A robot's swivel must turn ±180° and then hit a hard stop within about 3°. A nose on the turning part pushes this sliding piece against a buffer. Sizes are from the axis of its guide bar.
- The bar is 19.92 mm in diameter and tangential, 154 mm from the swivel axis.
- The bay is 110 mm long along the bar. A buffer sleeve, 40 across and 16 long, sits on the bar at each end.
- The bay's flat roof is 24 above; its back wall is 26 outward.
- Turning parts come to 24 inward.
- The nose is 24 wide. Its top passes 23 below, and it reaches 12 outward of the bar down to 39 below.
- Peak torque is 2,500 N m.
- Top speed is 190°/s, with up to 20 kg carried 1.8 m from the swivel axis.
- Greasy, dusty, rarely struck. 60 a year.

At 154 mm radius the peak torque becomes 16.2 kN, so this is a solid piece milled from 42CrMo4 bar.

The body is 28 mm long. Between the buffers that leaves 25 mm of travel each way. The nose and the 16 mm thick finger need 12 + 8 = 20 mm to reach 180°, and the other 5 mm let the joint go almost 2° further.

The finger is 24 mm wide and ends 35 mm below the bar, so it overlaps the nose by 12 mm. Bent 13 mm from its root, it sees 16,200 × 13 / (24 × 16² / 6) = 206 MPa, a little more with its rounded corners. The steel takes that push easily.

It does not take a blow at full speed. At 190°/s the 20 kg load moves at 6 m/s and carries 20 × 6² / 2 = 360 J, and the arm's own mass adds more. Stopped in 8 mm, half the buffer's length, that is 45 kN on average, or 570 MPa in the finger, and about twice as much at the peak; 42CrMo4 yields at about 700 MPa. So the drive's designer is asked for a safety-rated limit of 20°/s within 60° of each end, which cuts the energy to about 1%; between those zones the swivel keeps its full speed. That leaves 4 J from the load, or say 15 J with the arm's own mass. A drive that still pushes at its peak torque through the 8 mm adds 16.2 × 8 = 130 J. Together that is 18 kN on average and 36 kN at the peak, or about 460 MPa in the finger, which stays below yield.

The body is 40 mm wide, so it clears the turning parts by at least 4 mm. Its flat top runs 0.5 mm under the bay's roof, which keeps it from turning on the round bar. The 20 mm bore is reamed for a sliding fit.

The part in CadQuery (millimetres):

```python
"""Stop dog. The swivel's axis is z, outward is -x, and the guide bar runs along y at x = -154, z = -196."""

import cadquery as cq

BASE_END = -172
DOG_AT, DOG_BAR, DOG, FINGER, FINGER_END = (-154, -196), (20, 148), (40, 28), (24, 16), -231
DOG_CHEEKS = (-134, -214)
DOG_Z = (DOG_CHEEKS[1] + 2, BASE_END - 0.5)  # the bay's roof keeps it from turning

dog = (
    cq.Workplane("XY", origin=(DOG_AT[0], 0, DOG_Z[0]))
    .rect(*DOG)
    .extrude(DOG_Z[1] - DOG_Z[0])
    .edges("|Z")
    .fillet(1)
)
finger = (
    cq.Workplane("XY", origin=(DOG_AT[0], 0, FINGER_END))
    .rect(*FINGER)
    .extrude(DOG_Z[0] - FINGER_END)
    .edges("|Z")
    .fillet(3)
)
bore = (
    cq.Workplane("XZ", origin=(DOG_AT[0], 0, DOG_AT[1]))
    .circle(DOG_BAR[0] / 2)
    .extrude(DOG[1] / 2, both=True)
)

result = dog.union(finger).cut(bore)
```
